One arm of a drone carries a laser range finder that looks down. This housing holds it under the arm and also clamps the arm's top cover.

Datum: arm root, on the arm's axis; x outward, z up, mm.

- Arm: tube 20 in diameter; from x 116 the motor mount's metal socket, 23; from x 138 the mount's neck, underside at z −4.
- Cover: clamp from x 115 to 126, ring 26 wide, lower edge at z 0.3; 2.2 x 9.5 screws go up at x 120.5, 14.8 to each side.
- Range finder: 14 along the arm, 13 across, 12 high, centred at x 98; two 5 mm eyes, 7 apart along the arm, project 1.2 below. It is glued in.
- Its 2.2 mm lead comes from the inner end, under the tube.
- A 2.2 x 6.5 screw goes up into the housing's floor at x 114; it fastens no other part.
- Free room: x 62 to 151, down to z −35.
- Rain, sun, propeller wash. 2,000 a year.

Housing and clamp are one ASA moulding, so the range finder needs no fixing of its own on the tube.

The clamp is a half ring round the socket without its bottom, which would close the tub. Two side arcs remain, each with a screw lug. They run from 0.3 to 6.4 below the axis and reach 2 in under the socket on each side, where the screws draw them up against it. The housing hangs from the cover by these two screws. The 0.3 leaves 0.6 to the cover for squeeze.

Under it and inboard hangs a tub 22 wide at its rim, with 1.5 mm walls. Most of its floor is at z −24.5. Only round the range finder does it drop to −30, into a pocket 15 x 14. The module then ends at z −16.5 and leaves 6.5 under the tube for its lead. Two 5.4 holes clear the eyes.

The inner end slopes up to the tube, and a notch in its rim takes the lead from above, so the plug needn't be threaded through a hole. A narrow tail runs on to x 148; its rim stays 4 below the mount's neck, so the outer end isn't sealed. The flanks lean 1° and the tub opens upward, so it draws from the mould without slides.

Rain gets in, as the housing is open for 3.5 on each side of the tube. With only the 0.2 gap round each eye to drain it, under the module, water could stand up to the notch, above the module's top. So the floor has a 5 mm drain at x 110, 6 to one side, between the pocket and the screw's boss. Surface tension can hold water in a smaller hole.

The module is glued in with a bead of silicone all round where it enters the pocket, and more of it covers the lead's outlet. It is a neutral-cure grade, which gives off no acid that would corrode the contacts. The arm rises 2° outward, so the floor at the module's inner end lies 0.6 below the drain's edge; the bead keeps that puddle out of the pocket. Drops still fall on the module's top, which relies on its own case.

The part in CadQuery (millimetres):

```python
"""Arm pod."""

import math
import cadquery as cq

ARM = 165
DRAFT = 1
TUBE_D = 20
TUBE_FROM = 41
TUBE_L = 94
SOCKET_D = 23
SOCKET_DEPTH = 20
SOCKET_MOUTH = TUBE_FROM + SOCKET_DEPTH
MOUNT_NECK = -27
COVER_TO = 126
OUTER_FROM = 115
RING_D = 26
CLAMP_V, CLAMP_GAP, CLAMP_SEAT = 14.8, 0.6, -3
CLAMP_AT = (OUTER_FROM + COVER_TO) / 2
POD = [(66, -8), (66.2, -15), (90, -24.5), (135, -24.5), (138, -8)]
POD_TAIL = [(134, -8), (134, -22), (136, -22), (139, -15), (148, -9.5), (148, -8)]
POD_HALF, POD_TAIL_HALF, POD_WALL, FINDER_X, FINDER_Z, POD_SCREW_X = 11, 6, 1.5, 98, -30, 114
POD_DRAIN, POD_DRAIN_D = (110, 6), 5  # in the floor, between the finder's pocket and the screw's boss

SLOPE = math.tan(math.radians(DRAFT))


def rod(d, start, end):
    """A round bar along the arm."""
    return cq.Workplane("YZ", origin=(start, 0, 0)).circle(d / 2).extrude(end - start)


def pegs(d, points, start, end):
    """Upright round bosses or holes."""
    return cq.Workplane("XY", origin=(0, 0, start)).pushPoints(points).circle(d / 2).extrude(end - start)


def tapered(centre, size, ends):
    """A block that narrows by the draft from its first end to its second."""
    (x, y), (length, width), (start, end) = centre, size, ends
    lean = abs(end - start) * SLOPE
    return (
        cq.Workplane("XY", origin=(x, y, start))
        .rect(length, width)
        .workplane(offset=end - start)
        .rect(length - 2 * lean, width - 2 * lean)
        .loft(ruled=True)
    )


def arm_room():
    """What cover, saddle and pod leave free for the tube and the motor mount's socket."""
    tube = rod(TUBE_D + 0.6, SOCKET_MOUTH + 1, TUBE_FROM + TUBE_L)
    return tube.union(rod(SOCKET_D, OUTER_FROM - 1, ARM + MOUNT_NECK + 0.5))


def saddle_slab():
    return tapered((CLAMP_AT, 0), (COVER_TO - OUTER_FROM, 4 * RING_D), (-CLAMP_GAP / 2, -RING_D))


def make_outer_saddle():
    top = -CLAMP_GAP / 2
    screws = [(CLAMP_AT, -CLAMP_V), (CLAMP_AT, CLAMP_V)]
    webs = (
        cq.Workplane("XY", origin=(CLAMP_AT, 0, CLAMP_SEAT))
        .pushPoints([(0, -0.89 * CLAMP_V), (0, 0.89 * CLAMP_V)])
        .rect(6, 0.22 * CLAMP_V)
        .extrude(top - CLAMP_SEAT)
    )
    return (
        rod(RING_D, OUTER_FROM, COVER_TO)
        .intersect(saddle_slab())
        .union(pegs(6, screws, CLAMP_SEAT, top))
        .union(webs)
        .cut(pegs(2.5, screws, CLAMP_SEAT, 0))
        .cut(pegs(4.8, screws, -RING_D, CLAMP_SEAT))
        .cut(arm_room())
    )


def pod_length(profile, half, inset=0):
    """A side outline between drafted flanks."""
    side = cq.Workplane("XZ").polyline(profile).close()
    if inset:
        side = side.offset2D(-inset, "intersection")
    low, high = [half - inset + SLOPE * (z - POD[0][1]) for z in (FINDER_Z, 10)]
    flanks = (
        cq.Workplane("YZ")
        .polyline([(low, FINDER_Z), (high, 10), (-high, 10), (-low, FINDER_Z)])
        .close()
        .extrude(ARM)
    )
    return side.extrude(half + 1, both=True).intersect(flanks)


def pod_room():
    front, floor = POD[0][0], POD[2][1]
    main = [(front - 0.3, 4), *POD[1:4], (POD[4][0] + 2, 4)]
    tail = [(COVER_TO, 4), (COVER_TO, POD_TAIL[1][1]), *POD_TAIL[2:5], (POD_TAIL[5][0] + 0.3, 4)]
    return (
        pod_length(main, POD_HALF, POD_WALL)
        .union(pod_length(tail, POD_TAIL_HALF, POD_WALL))
        .union(tapered((FINDER_X, 0), (15, 14), (floor + 3, FINDER_Z + POD_WALL)))
    )


def pod_notch():
    """The finder's lead is laid in from above"""
    return tapered((POD[0][0], 0), (6, 4), (POD[0][1], -14.5))


top, floor = POD[0][1], POD[2][1]
bridge = [(OUTER_FROM, top - 1), (COVER_TO, top - 1), (COVER_TO, top + 1.5), (OUTER_FROM, top + 1.5)]
pod = (
    pod_length(POD, POD_HALF)
    .union(pod_length(POD_TAIL, POD_TAIL_HALF))
    .union(pod_length(bridge, POD_HALF))
    .union(tapered((FINDER_X, 0), (18, 17), (floor + 1, FINDER_Z)))
    .union(make_outer_saddle())
    .cut(pod_room())
    .cut(arm_room())
    .cut(pegs(5.4, [(FINDER_X - 3.5, 0), (FINDER_X + 3.5, 0)], FINDER_Z, FINDER_Z + 2))
)
for side in (1, -1):  # a shallow groove down each outer side of the pocket, midway between the eyes
    pod = pod.cut(tapered((FINDER_X, side * 8.5), (1.2, 1), (FINDER_Z, floor)))

screw_boss = cq.Solid.makeCone(
    2.3, 2.3 + 6 * SLOPE, 6, cq.Vector(POD_SCREW_X, 0, floor + 7), cq.Vector(0, 0, -1)
)
pod = (
    pod.union(cq.Workplane(obj=screw_boss))
    .cut(pegs(1.7, [(POD_SCREW_X, 0)], floor, floor + 7))
    .cut(pegs(POD_DRAIN_D, [POD_DRAIN], floor - 1, floor + POD_WALL + 1))
    .cut(pod_notch())
)

result = pod
```
